- Couples a lock's key plug to its cam when a key is pushed home. Datum: the floor of the plug's pocket, on the axis, x towards the cam.
- Plug: pocket 7 mm wide; level cross slot 2.7 mm wide, 0.8 mm below the axis. Both open at x = 5.3.
- Cam: wall from x = 5.5 to 7.4 with a 7.2 mm hole and a matching slot 2.8 mm wide, 11 mm across. At rest nothing may enter the slot.
- Travel: 2.1 mm. If the slot is out of line the part stops on the wall, and the key must still finish its stroke.
- Key: upright blade 2.66 mm thick, its tip reaching x = 2.1.
- Plunger pushed by the key: 3.7 mm head 1.5 mm long, 2.4 mm stem. Its 3.6 mm spring works at 9 mm length and acts on this part.
- Knob spindle: 7 mm pocket, its floor at x = 14.2, moving to 12. That must bring this part back to x = 0. A 5.3 mm return spring presses on the end.
- 2.5 N m at worst. 100,000 a year.

Torque passes from plug to cam through two wings, so this is a steel part. Its outline runs along one axis, which suits pressing and sintering.

The hub is 6.8 mm thick and 12 mm long, exactly what the spindle's floor needs to push it home. The wings are 2.5 mm wide, 10.8 mm across and 0.8 mm off centre like their slots. At 5.2 mm long they stay 0.1 mm inside the plug at rest and reach 1.8 mm into the cam's wall after the full travel. At 2.5 N m each carries about 2500 / (2 × 4.4) = 284 N.

A 3.8 mm bore holds plunger and spring and ends in a 1.5 mm floor with a 2.5 mm hole for the stem. That leaves 9 mm for the spring and 1.5 mm of wall round it.

If the wings are stopped, the key goes on 1.8 mm into the driver. An upright slot across the rear face, 3 mm wide at its floor and 2.4 mm deep, makes room for its tip. Its sides are drafted 5° to leave the punch.

The model, in CadQuery:

```python
"""Clutch driver."""

from math import radians, sqrt, tan
import cadquery as cq

POCKET_D = 7
DRIVE_D, DRIVE_W, DRIVE_OFFSET, DRIVE_PLAY, DRIVE_FILLET = 10.8, 2.5, 0.8, 0.2, 0.3  # across the wings; width of the wings
CLUTCH_L, WING_L, CLUTCH_BORE_D, CLUTCH_FLOOR = 12, 5.2, 3.8, 1.5
KEY_SLOT_W, KEY_SLOT_DEPTH, STEP_DRAFT = 3, 2.4, 5
STEM_D = 2.4
PLUNGER_PLAY = 0.1


def wings():
    """The off-centre band across the hub, with its ends rounded to the drive diameter."""
    r = DRIVE_D / 2
    top, bottom = DRIVE_W / 2 - DRIVE_OFFSET, -DRIVE_W / 2 - DRIVE_OFFSET
    x_top, x_bottom = sqrt(r**2 - top**2), sqrt(r**2 - bottom**2)
    return (
        cq.Workplane("YZ")
        .moveTo(-x_top, top)
        .lineTo(x_top, top)
        .threePointArc((r, 0), (x_bottom, bottom))
        .lineTo(-x_bottom, bottom)
        .threePointArc((-r, 0), (-x_top, top))
        .close()
        .extrude(WING_L)
    )


def hub(length):
    return cq.Workplane("YZ").circle((POCKET_D - DRIVE_PLAY) / 2).extrude(length)


# the slot for the key's nose
key_slot = (
    cq.Workplane("YZ")
    .rect(KEY_SLOT_W + 2 * KEY_SLOT_DEPTH * tan(radians(STEP_DRAFT)), DRIVE_D)
    .extrude(KEY_SLOT_DEPTH, taper=STEP_DRAFT)
)

clutch = (
    wings()
    .union(hub(WING_L))
    .edges("|X")
    .fillet(DRIVE_FILLET)
    .union(hub(CLUTCH_L))  # the hub, which reaches through the cam into the spindle
    .faces("<X")
    .workplane(origin=(0, 0, 0))
    .cboreHole(STEM_D + PLUNGER_PLAY, CLUTCH_BORE_D, CLUTCH_L - CLUTCH_FLOOR)
    .cut(key_slot)
)

result = clutch
```
